A sealed transformer tank, 1280 mm wide and 580 mm deep, is belted at two heights so that its 4 mm steel wall withstands 35 kPa. Please design the member that runs along an end wall. Each tank has four, so we need 1200 a year.

Measure from the outer face of the front plate; the rear corner is at 580 mm. In front the member ends on a flat steel face in that plane, 100 mm high, which reaches 50 mm out from the end wall. At the rear an 8 mm plate stands in the corner at 45° and reaches 76 mm out along the diagonal. The rear member pulls on its other side.

The wall is free from 56 to 160 mm and from 1200 to 1310 mm above the plinth. Each member takes about 0.72 m × 35 kPa = 25 N/mm outward, and a pull of 0.72 × 1.28 × 35 / 2 = 16 kN. It stands outdoors.

The member is both a beam against the wall's pressure and a tie for the rear member. I saw it from S235 channel, 100 × 50 × 5 mm, which welds to the tank, and powder-coat it against rain.

- **Toes to the wall.** Over 580 mm the bending moment is 25 × 580² / 8 = 1.05 kN m. The channel alone has a section modulus of 6.3 cm³ and would see 167 MPa. With its toes welded on, the 4 mm wall closes it into a box, and the stress falls to about 50 MPa.
- **Corner.** The rear member is the same channel under the same load, but 1280 mm long, and the corner plate joins the two rigidly. So it also bends this one's rear end, by up to 25 × 1280² / 12 = 3.4 kN m. On the box's 21.9 cm³ that is 156 MPa, the highest bending stress in the member.
- **Pull.** 16 000 N on 950 mm² adds 17 MPa. That makes 173 MPa at the corner, under the 235 MPa at which the steel yields.
- **Height.** 100 mm leaves 2 mm above and below in the lower space.
- **Ends.** The front is cut square, to sit flat on its closing face. The rear is mitred at 45°: 574 mm long at the toes and 624 at the back. The mitre ends 67 mm out on the diagonal, so the corner plate stands 9 mm proud for a fillet weld.

CAD program (CadQuery, mm):

```python
"""End band. Y runs from the face of the front plate to the rear corner, Z outward from the end wall, and X along the member's height."""

from math import sqrt
import cadquery as cq

BASE_H = 50
BEARER_W, BEARER_T = 100, 5
TANK_D = 580
CORNER_T = 8
MITRE_BACK = CORNER_T / sqrt(2)

# A channel whose toes run from start to finish; its back runs on to the mitre, and the start is square.
start, finish = 0, TANK_D - MITRE_BACK

belt = (
    cq.Workplane("YZ")
    .polyline([(start, 0), (finish, 0), (finish + BASE_H, BASE_H), (start, BASE_H)])
    .close()
    .extrude(BEARER_W / 2, both=True)
)

# The hollow between the flanges, open toward the wall
hollow = cq.Workplane("XY").box(
    BEARER_W - 2 * BEARER_T,
    2 * (finish + BASE_H),
    BASE_H - BEARER_T,
    centered=(True, True, False),
)

result = belt.cut(hollow)
```
